Please design the belly of a small toy quadcopter. It closes the body and houses the battery. Heights from the floor, x to the right, y to the rear.

- Upper shell: seam at 36, a 44.6 circle joined with a 52.6 × 28 rectangle along x. Belly at 7. Its arms, 6 wide, run out to the motors; its pegs over the legs, 3.4 across and down to 30.8, take the leg screws. Under its struts at the front, right and rear are gates to close, 4.2 wide and up to 41.
- Motors, 7 across: rear ends at 28.8, radius 43.1 on the diagonals; leads leave there.
- Basket legs: 4.9 across, tops at 30, radius 53.7 on the diagonals, a 1.4 screw up each.
- Board: underside 37.5; screws at (-19.3, -7) and (19.3, 7) come from below.
- Cell: 42 × 25 × 7.5, underside at 11, centred at x = 1.8. Foam pads, 6 × 20 × 2, lie on it at x = -14 and 14. Its plugged connector, 15 × 8 × 4.5, is stowed above it, behind the door. The door forms the floor beneath it and everything left of x = -22; its M1.6 screw, driven at every charge, is at x = -22.4, its far edge at x = 23.15. There a tab, 17 wide, reaches 1.75 further and hooks over the shell's floor.
- Downward eye at (0, -17.4): 6.2 across, 12 long, ears 7.6 × 3 × 1.4, mouth at 1.6.
- Button, 4.2 across, at (0, 17). Floor sensor looks down from (7, -15.9). The board's barometer needs air through the belly.

A 30 N pull on the door puts about 15 N on each end. Falls bring 0.8 J. 100,000 yearly.

Polypropylene, injection moulded with 0.8 mm walls, takes the falls at little weight. The cell's bay is open downward and toward the door, so plain steel forms it without a slide.

Two bridges span the bay above the cell, and two pillars rise from them to the board. Their screws hold the shell up near both ends of the door, where the 15 N arrive. The door's screw gets a boss for a brass insert, because it is driven at every charge; a beam across the doorway carries it and also stops the cell.

Each motor stands on a ledge with a 5.6 mm hole, so a landing loads the can's rim and the leads pass through. The cups continue outward to sockets over the legs, 1.2 mm deep.

The downward eye goes in through keyways and turns 60° onto two ledges. A 1.1 mm roof above it takes a knock from the floor. Tongues at the seam line up the two shells.

CAD program (FreeCAD, mm):

```python
"""Lower shell."""

import math
import FreeCAD as App
import Part
from FreeCAD import Vector

DRAFT = 0.6  # degrees, on walls and bosses
WALL = 0.8
DIAGONALS = (225, 315, 45, 135)  # arms, motors and feet: front left, front right, rear right, rear left
CLEAR_D = 1.6
COUNTERBORE_D = 3
BOSS_D = 3.2
DOOR_SCREW_L = 7
DOOR_THREAD_L = 2.8
DOOR_HEAD_H = 1.3
INSERT_D = 2.6
INSERT_L = 3
EYE_D = 6.2
EYE_L = 12
EAR_SPAN = 7.6
EAR_W = 3
EAR_T = 1.4
EYE_BORE = 4.2
WEB = 1
FOOT_XY = 38
LEG_D = 4.9
LEG_TOP = 30
TUB_R, TUNNEL_L, TUNNEL_W, TUNNEL_CORNER, TUB_EDGE, TUB_BLEND = 22.3, 52.6, 28, 2.5, 1.3, 2
FLOOR_Z, SEAM_Z, TOP_Z = 7, 36, 45
ARM_W = 6
ARM_Z0 = 31
ARM_EDGE = 1.2
ARM_ROOT = 18
ARM_BLEND = 0.8
HAUNCH = 6.2
MOTOR_XY = 30.5
HOLDER_D = 9.9
HOLDER_TOP = 49.5
HOLDER_LIP = 0.7
HOLDER_ROOM = 8.1
SIDE_SLOTS = (90, 270)
SLOT_W = 1.6
CUP_Z = 25.2
CUP_SLOT_Z = 32.6
LEDGE_D = 5.6
OUTRIGGER_W = 4
SOCKET_D = 6.3
SOCKET_Z = 28.8
SOCKET_BORE = 3.5
STRUT_W = 4.2
STRUT_Z = 41
DOOR_X = -22
DOOR_END = 23.3
DOOR_SCREW_X = -22.4
DECK_Z = 19.8
BRIDGES = ((-20.9, -10), (10.4, 17.6))
BRIDGE_RIB = 2
STOP_Y = 10.2
BEAM_T, BEAM_Z, APRON_W, TROUGH_H = 1.1, 15.2, 6.4, 3.5
DOWN_EYE_Y, DOWN_EYE_Z = -17.4, 1.6
SIGHT_AT, SIGHT_D = (7.6, -16.4), 4.6  # lets the floor's echo up to its receiver
BAYONET, BAYONET_W, BAYONET_ROOF = 30, 10, 1.1  # degrees each side of x for the keyways and the ears
VENT_X, VENT_Y, VENT = (6, 8.4), 16.4, (1.2, 3.4)  # for the barometer
MOTOR_R, FOOT_R = MOTOR_XY * math.sqrt(2), FOOT_XY * math.sqrt(2)
BAY_W = TUNNEL_W - 2 * WALL - 0.6
CAN_D = 7
CAN_L = 20
PRESS = 0.05
CAN_TOP = HOLDER_TOP - HOLDER_LIP
BOARD_Z = 37.5
BOARD_SCREWS = [(x, y) for x in (-19.3, 19.3) for y in (-7, 7)]
PILLARS = (BOARD_SCREWS[0], BOARD_SCREWS[3])
PILLAR_D, PILLAR_FLOOR, PILLAR_WEB_H = 4.5, 1, 8
BUTTON_Y = 17
BUTTON_D = 4.2
BUTTON_PLAY = 0.25
CELL_PLUG_L, CELL_PLUG_W = 9, 8
PAIR_X = -13.5
PAIR_Y = 6.2

X_AXIS, Z_AXIS = Vector(1, 0, 0), Vector(0, 0, 1)


def lean(height, angle=DRAFT):
    return abs(height) * math.tan(math.radians(angle))


def around(part, angles):
    return [part.rotated(Vector(), Z_AXIS, a) for a in angles]


def turned(profile, at=(0, 0), arc=360, start=0):
    """A body of revolution about an upright axis, from its (radius, height) corners; it begins at start degrees from x."""
    corners = [Vector(r, 0, z) for r, z in profile]
    body = Part.Face(Part.makePolygon(corners + corners[:1])).revolve(Vector(), Z_AXIS, arc)
    return body.rotated(Vector(), Z_AXIS, start).translated(Vector(at[0], at[1], 0))


def pin(d, z0, z1, at=(0, 0), draft=DRAFT, start=0):
    """A round boss or hole, d across at z0; it narrows toward z1, or widens if the draft is negative."""
    far = d / 2 - math.copysign(lean(z1 - z0, abs(draft)), draft)
    return turned([(0, z0), (d / 2, z0), (far, z1), (0, z1)], at, start=start)


def prism(corners, depth):
    """Extrudes an outline of (x, z) corners by depth to each side of the XZ plane."""
    points = [Vector(x, -depth, z) for x, z in corners]
    return Part.Face(Part.makePolygon(points + points[:1])).extrude(Vector(0, 2 * depth, 0))


def block(x0, x1, width, z0, z1, y=0, draft=DRAFT):
    """A rib or box of these sizes at z0; it narrows toward z1, or widens if the draft is negative."""
    if draft < 0:
        more = lean(z1 - z0, -draft)
        return block(x0 - more, x1 + more, width + 2 * more, z1, z0, y, -draft)
    height = abs(z1 - z0)
    a, b, less = (x1 - x0) / 2, width / 2, lean(height, draft)
    body = Part.makeWedge(-a, 0, -b, less - b, less - a, a, height, b, b - less, a - less)
    body.rotate(Vector(), X_AXIS, 90 if z1 > z0 else -90)
    return body.translated(Vector((x0 + x1) / 2, y, z0))


def channel(x0, x1, width, z0, z1):
    """A bar along x, width across at z0, drafted toward z1."""
    far = width / 2 - lean(z1 - z0)
    corners = [Vector(x0, y, z) for y, z in ((-width / 2, z0), (width / 2, z0), (far, z1), (-far, z1))]
    return Part.Face(Part.makePolygon(corners + corners[:1])).extrude(Vector(x1 - x0, 0, 0))


def tub_plan(inset, z):
    """The body's outline at z: a circle blended into a rounded rectangle."""
    r, corner, blend = TUB_R - inset, TUNNEL_CORNER - inset, TUB_BLEND + inset
    cx, cy = TUNNEL_L / 2 - inset - corner, TUNNEL_W / 2 - inset - corner
    by = TUNNEL_W / 2 - inset + blend
    bx = math.sqrt((r + blend) ** 2 - by ** 2)
    t = math.degrees(math.atan2(by, bx))
    # centre, radius, first and last angle
    half = [
        (cx, cy, corner, 0, 90),
        (bx, by, blend, 270, 180 + t),
        (0, 0, r, t, 180 - t),
        (-bx, by, blend, -t, -90),
        (-cx, cy, corner, 90, 180),
    ]
    arcs = []
    for x, y, radius, a0, a1 in half + [(-x, -y, radius, a0 + 180, a1 + 180) for x, y, radius, a0, a1 in half]:
        angles = [math.radians(a) for a in (a0, (a0 + a1) / 2, a1)]
        arcs.append([Vector(x + radius * math.cos(a), y + radius * math.sin(a), z) for a in angles])
    edges = []
    for arc, following in zip(arcs, arcs[1:] + arcs[:1]):
        edges.append(Part.Arc(*arc).toShape())
        if (following[0] - arc[2]).Length > 0.001:
            edges.append(Part.LineSegment(arc[2], following[0]).toShape())
    return Part.Wire(edges)


def tub(z, inset=0.0):
    """The body's skin from the seam to its top or floor at z; with an inset, the room inside it."""
    end = z - math.copysign(inset, z - SEAM_Z)
    body = Part.makeLoft([tub_plan(inset, SEAM_Z), tub_plan(inset + lean(end - SEAM_Z), end)], True, True)
    rim = [e for e in body.Edges if abs(e.CenterOfMass.z - end) < 0.01]
    return body.makeFillet(TUB_EDGE - inset, rim)


def notch(grow=0.0):
    """The gate under a strut, which a tongue of the lower shell closes."""
    return block(TUB_R - 3, TUNNEL_L, STRUT_W + 2 * grow, SEAM_Z, STRUT_Z + grow)


def tongue(station):
    """Rises from the seam into the gate under a strut, and locates the shells on each other."""
    if station in (0, 180):
        room = block(WALL - TUNNEL_L / 2, TUNNEL_L / 2 - WALL, TUNNEL_W, SEAM_Z, TOP_Z, draft=-DRAFT)
    else:
        room = pin(2 * (TUB_R - WALL), SEAM_Z, TOP_Z, draft=-DRAFT)
    return tub(TOP_Z).common(notch(-0.1).rotated(Vector(), Z_AXIS, station)).cut(room)


def motor_slots(z0, z1, angles):
    slot = block(CAN_D / 2 - 0.2, HOLDER_D, SLOT_W, z0, z1, draft=-DRAFT)
    return [s.translated(Vector(MOTOR_R, 0, 0)) for s in around(slot, angles)]


def lower_arm(inset=0.0):
    """The arm's lower half, which dips beside the motor to let its leads out."""
    z0, z1, x = CUP_Z + inset, ARM_Z0 + inset, MOTOR_R - HAUNCH + inset
    arm = prism([(ARM_ROOT, SEAM_Z), (ARM_ROOT, z1), (x - 0.2, z1), (x, z0), (MOTOR_R, z0), (MOTOR_R, SEAM_Z)], ARM_W)
    bend = [e for e in arm.Edges if (e.CenterOfMass - Vector(x - 0.2, 0, z1)).Length < 0.01]
    arm = arm.makeFillet(1.6 + inset, bend)
    arm = arm.common(channel(ARM_ROOT, MOTOR_R, ARM_W - 2 * inset, SEAM_Z, z0 - 1)).removeSplitter()
    sides = []
    for e in arm.Edges:
        c = e.CenterOfMass
        if abs(c.y) > 1 and ARM_ROOT + 0.1 < c.x < MOTOR_R - 0.1 and z0 + 0.1 < c.z < SEAM_Z - 0.1:
            sides.append(e)
    return arm.makeFillet(ARM_EDGE - inset, sides)


def cup_bore():
    ledge = CAN_TOP - CAN_L
    return turned([
        (0, SEAM_Z),
        (HOLDER_ROOM / 2, SEAM_Z),
        (HOLDER_ROOM / 2 - lean(SEAM_Z - ledge - 2), ledge + 2),
        (CAN_D / 2 + 0.04, ledge + 1.2),
        (CAN_D / 2 + 0.04, ledge),
        (LEDGE_D / 2, ledge),
        (LEDGE_D / 2 - 0.05, CUP_Z + WALL),
        (0, CUP_Z + WALL),
    ], (MOTOR_R, 0), start=180)


def leg_socket():
    return turned([(0, SOCKET_Z - 1), (LEG_D / 2 + 0.1, SOCKET_Z - 1), (LEG_D / 2 + 0.08, LEG_TOP), (0, LEG_TOP)], (FOOT_R, 0))


def motor_cup():
    """Cup under a motor, and the outrigger that stands on a leg of the basket."""
    cup = block(MOTOR_R, FOOT_R, OUTRIGGER_W + WALL, SEAM_Z, LEG_TOP)
    cup = cup.cut(block(MOTOR_R, FOOT_R, OUTRIGGER_W - WALL, SEAM_Z, LEG_TOP + WALL))
    cup = cup.fuse([
        pin(HOLDER_D, SEAM_Z, CUP_Z, (MOTOR_R, 0), start=180),
        pin(SOCKET_D, SEAM_Z, SOCKET_Z, (FOOT_R, 0)),
    ]).removeSplitter()
    cup = cup.cut([
        cup_bore(),
        leg_socket(),
        pin(SOCKET_BORE + 0.1, SEAM_Z, LEG_TOP + WALL, (FOOT_R, 0), 1.5),
        pin(CLEAR_D, SOCKET_Z, SEAM_Z, (FOOT_R, 0), 0),
    ])
    return cup.cut(motor_slots(CUP_SLOT_Z, CUP_Z - 1, SIDE_SLOTS)).removeSplitter()


def bay():
    """The cell's room, open below and toward the door."""
    return block(-TUNNEL_L, DOOR_END, BAY_W + 2 * lean(1), FLOOR_Z - 1, DECK_Z)


def door_side():
    """All that lies beyond the door's upright seam."""
    return prism([(-TUNNEL_L, 0), (DOOR_X + lean(SEAM_Z), 0), (DOOR_X, SEAM_Z), (DOOR_X, TOP_Z), (-TUNNEL_L, TOP_Z)], TUNNEL_W / 2 + 0.5)


DOOR_SEAT_Z = FLOOR_Z + DOOR_HEAD_H + 0.2
INSERT_Z = DOOR_SEAT_Z + DOOR_SCREW_L - DOOR_THREAD_L
DECK_TOP = DECK_Z + WALL
DOWN_EYE_BACK = DOWN_EYE_Z + EYE_L
DOWN_EYE_AT = Vector(0, DOWN_EYE_Y, 0)


def bridges():
    """Each spans the bay over a foam pad. The first carries the trough for the cell's plug, the second a rib."""
    (x0, x1), (x2, _) = BRIDGES
    root, side = DECK_Z + WALL / 2, (CELL_PLUG_W + WALL) / 2 + 0.2
    trough = [block(x0 + 1.4, x1 - 0.2, WALL, root, DECK_Z + TROUGH_H, PAIR_Y + y) for y in (-side, side)]
    trough.append(block(x1 - 1, PAIR_X + CELL_PLUG_L - 2, CELL_PLUG_W - 2, DECK_Z, DECK_TOP, PAIR_Y))
    spans = [block(*span, BAY_W + 0.2, DECK_Z, DECK_TOP) for span in BRIDGES]
    return [*spans, *trough, block(x2 + 0.1, x2 + 0.1 + WALL, BAY_W + 0.8, root, DECK_Z + BRIDGE_RIB)]


def door_boss_core():
    return pin(BOSS_D, INSERT_Z + INSERT_L + 1 + WALL, SEAM_Z, (DOOR_SCREW_X, 0), -DRAFT)


def door_boss():
    """Takes the insert, and hangs on a beam across the doorway; the beam and its apron stop the cell's end."""
    root, x0, at = DECK_Z + WALL / 2, BRIDGES[0][0] + 0.05, (DOOR_SCREW_X, 0)
    boss = pin(2 * INSERT_D, root, INSERT_Z, at).fuse([
        pin(2 * INSERT_D, root, DECK_TOP, at),
        block(x0, x0 + BEAM_T, BAY_W + 0.8, root, BEAM_Z),
        block(x0, x0 + BEAM_T, APRON_W, root, INSERT_Z),
    ]).removeSplitter()
    return boss.cut([pin(INSERT_D, INSERT_Z, INSERT_Z + INSERT_L + 1, at), door_boss_core()])


def pillar_bore(at):
    return pin(COUNTERBORE_D, BOARD_Z - PILLAR_FLOOR, BEAM_Z - 1, at, -DRAFT)


def pillars():
    """They rise from the bridges to the board. The near one carries the doorway's beam round its bore; a web ties the far one to the side wall."""
    (near, far), root = PILLARS, DECK_Z + WALL / 2
    x, y = far
    foot = PILLAR_D + 2 * lean(BOARD_Z - root)
    beam_side = block(DOOR_X - 1, BRIDGES[0][0] + BEAM_T, TUNNEL_W, root, BEAM_Z)
    web = block(y, TUNNEL_W / 2, WEB, DECK_Z, DECK_Z + PILLAR_WEB_H, -x).rotated(Vector(), Z_AXIS, 90)
    return [
        pin(foot, root, BOARD_Z, near),
        pin(foot, root, BOARD_Z, far),
        pin(foot, root, DECK_Z, far, start=180),
        pin(foot, root, BEAM_Z, near).common(beam_side),
        web.common(tub(FLOOR_Z, WALL / 2)),
    ]


def bayonet_mouth():
    """The downward eye's bore and keyways, up to the roof that takes a knock on it."""
    r, bore, reach = EYE_D / 2, (EYE_D - PRESS) / 2, EAR_SPAN / 2 + 0.3
    seat = turned([
        (0, FLOOR_Z - 1),
        (r + 0.15, FLOOR_Z - 1),
        (r + 0.1, DOWN_EYE_BACK - 3),
        (bore, DOWN_EYE_BACK - 2.5),
        (bore, DOWN_EYE_BACK),
        (0, DOWN_EYE_BACK),
    ])
    keyways = block(-reach, reach, EAR_W + 0.3, DOWN_EYE_BACK, FLOOR_Z - 1, draft=-DRAFT).rotated(Vector(), Z_AXIS, -BAYONET)
    return seat.fuse(keyways).removeSplitter().translated(DOWN_EYE_AT)


def bayonet_windows():
    """Windows in the roof leave the two ledges that the ears turn onto, and let the plug through."""
    reach, z0, z1 = EAR_SPAN / 2 + 0.3, DOWN_EYE_BACK - EAR_T - 0.1, DECK_Z
    swept = turned([(1, z0), (reach - 0.05, z0), (reach - 0.05 + lean(z1 - z0), z1), (1, z1)], arc=BAYONET + 10)
    home = block(-reach, reach, EAR_W + 0.3, z0, z1, draft=-DRAFT).rotated(Vector(), Z_AXIS, BAYONET)
    windows = home.fuse([*around(swept, (-10, 170)), pin(EYE_BORE, z0, z1, draft=-DRAFT)])
    return windows.removeSplitter().translated(DOWN_EYE_AT)


def vent(x, y):
    """A slot through the floor, along y."""
    r = VENT[0] / 2
    y0, y1, z = y - VENT[1] / 2 + r, y + VENT[1] / 2 - r, FLOOR_Z
    outline = Part.Wire([
        Part.LineSegment(Vector(x + r, y0, z), Vector(x + r, y1, z)).toShape(),
        Part.Arc(Vector(x + r, y1, z), Vector(x, y1 + r, z), Vector(x - r, y1, z)).toShape(),
        Part.LineSegment(Vector(x - r, y1, z), Vector(x - r, y0, z)).toShape(),
        Part.Arc(Vector(x - r, y0, z), Vector(x, y0 - r, z), Vector(x + r, y0, z)).toShape(),
    ])
    return Part.Face(outline).extrude(Vector(0, 0, WALL))


def make_lower_shell():
    inside = tub(FLOOR_Z, WALL / 2)
    arm = lower_arm().cut(pin(HOLDER_D - 1, SEAM_Z, CUP_Z - 1, (MOTOR_R, 0)))
    shell = tub(FLOOR_Z).fuse(around(arm, DIAGONALS)).removeSplitter()
    # the edges where the arms meet the tub's wall
    roots = []
    for e in shell.Edges:
        c = e.CenterOfMass
        if ARM_Z0 - 0.1 < c.z < SEAM_Z - 0.1 and math.hypot(c.x, c.y) < TUB_R + 1.5:
            roots.append(e)
    shell = shell.makeFillet(ARM_BLEND, roots)
    shell = shell.cut(tub(FLOOR_Z, WALL))
    shell = shell.fuse(around(motor_cup(), DIAGONALS)).removeSplitter()
    hollow = lower_arm(WALL).common(block(ARM_ROOT, MOTOR_R - 1.5, ARM_W, CUP_Z, SEAM_Z, draft=0))
    shell = shell.cut(around(hollow, DIAGONALS)).removeSplitter()
    # battery bay with two walls, two end stops, two bridges and the door's boss, and the downward eye's bayonet
    for side in (-1, 1):
        wall = block(DOOR_X, DOOR_END - lean(1.5), WALL + 0.6, FLOOR_Z + 0.5, DECK_TOP, side * (BAY_W / 2 + WALL / 2 - 0.25))
        shell = shell.fuse(wall.common(inside)).removeSplitter()
        stop = block(DOOR_END + 0.1, TUNNEL_L / 2, 1, FLOOR_Z + 0.5, DECK_Z - 2, side * STOP_Y)
        shell = shell.fuse(stop.common(inside)).removeSplitter()
    shell = shell.fuse(bridges()).removeSplitter()
    bayonet = block(-BAYONET_W / 2, BAYONET_W / 2, EAR_SPAN + 0.6, FLOOR_Z + 0.5, DOWN_EYE_BACK + BAYONET_ROOF, DOWN_EYE_Y)
    shell = shell.fuse(bayonet.common(inside)).removeSplitter()
    shell = shell.cut([bay(), door_side()]).removeSplitter()
    shell = shell.fuse(door_boss()).removeSplitter()
    shell = shell.fuse(pillars()).removeSplitter()
    shell = shell.cut([hole for at in PILLARS for hole in (pillar_bore(at), pin(CLEAR_D, SEAM_Z, BOARD_Z, at, 0))])
    shell = shell.cut([bayonet_mouth(), bayonet_windows()]).removeSplitter()
    shell = shell.cut([
        Part.makeCylinder(BUTTON_D / 2 + BUTTON_PLAY, WALL, Vector(0, BUTTON_Y, FLOOR_Z)),
        Part.makeCylinder(SIGHT_D / 2, WALL, Vector(*SIGHT_AT, FLOOR_Z)),
        *(vent(side * x, VENT_Y) for x in VENT_X for side in (-1, 1)),
    ])
    return shell.fuse([tongue(a) for a in (0, 90, 270)]).removeSplitter()


result = make_lower_shell()
Part.show(result)
```
